- Mounts a control box on the front of a lifter's mast. It must be possible to unscrew the box from the mast without opening it.
- Datum: middle of the box's height, on the mast's centreline.
- Mast: steel tube, 80 mm wide at the front, with 12 mm corner radii. It has M6 threads 196 mm above and below the datum.
- Box: 356 mm high, 2 mm sheet steel, about 7 kg with its charger. Its flat back covers the mast's full width.
- Cables pass from box to mast through a 32 mm grommet, 135 mm above the datum.
- Load: a 200 N pull forwards at the top or bottom edge when someone grabs the box, and vibration from driving.
- Rain now and then. One per machine, 200 a year.

If the screws sit outside the box, it can stay shut while it is unscrewed. So I put a flat strip behind it that sticks out at both ends, and weld it to the back.

The strip is 3 mm DC01, the same kind of steel as a folded sheet box, laser-cut and painted with it. Its width is 56 mm, the flat of the mast between its corner radii, so it beds without rocking. The length of 416 mm leaves 30 mm showing at each end. The 6.6 mm screw holes lie 18 mm clear of the box, where a key reaches them.

A 200 N pull at one edge bends that end over 18 mm: 3,600 N mm on 84 mm³ is 43 MPa, well within mild sheet. The 32 mm cable hole leaves 12 mm of strip each side. The corners are rounded to 6 mm.

The part in CadQuery (millimetres):

```python
"""Box rail."""

import cadquery as cq

CLEAR = {4: 4.5, 5: 5.5, 6: 6.6, 8: 9, 10: 11, 12: 13.5}  # ISO 273 clearance holes
PORT_D = 32
CASE_PORT_Z = -378
CASE_Z = -513
RAIL, RAIL_SCREWS = (56, 416, 3), (-196, 196)

rail = (
    cq.Workplane("XY")
    .box(*RAIL, centered=(True, True, False))
    .edges("|Z")
    .fillet(6)
    .faces(">Z")
    .workplane(origin=(0, 0, 0))
    .pushPoints([(0, z) for z in RAIL_SCREWS])
    .hole(CLEAR[6])
    .faces(">Z")
    .workplane(origin=(0, 0, 0))
    .pushPoints([(0, CASE_PORT_Z - CASE_Z)])
    .hole(PORT_D)
)

result = rail
```
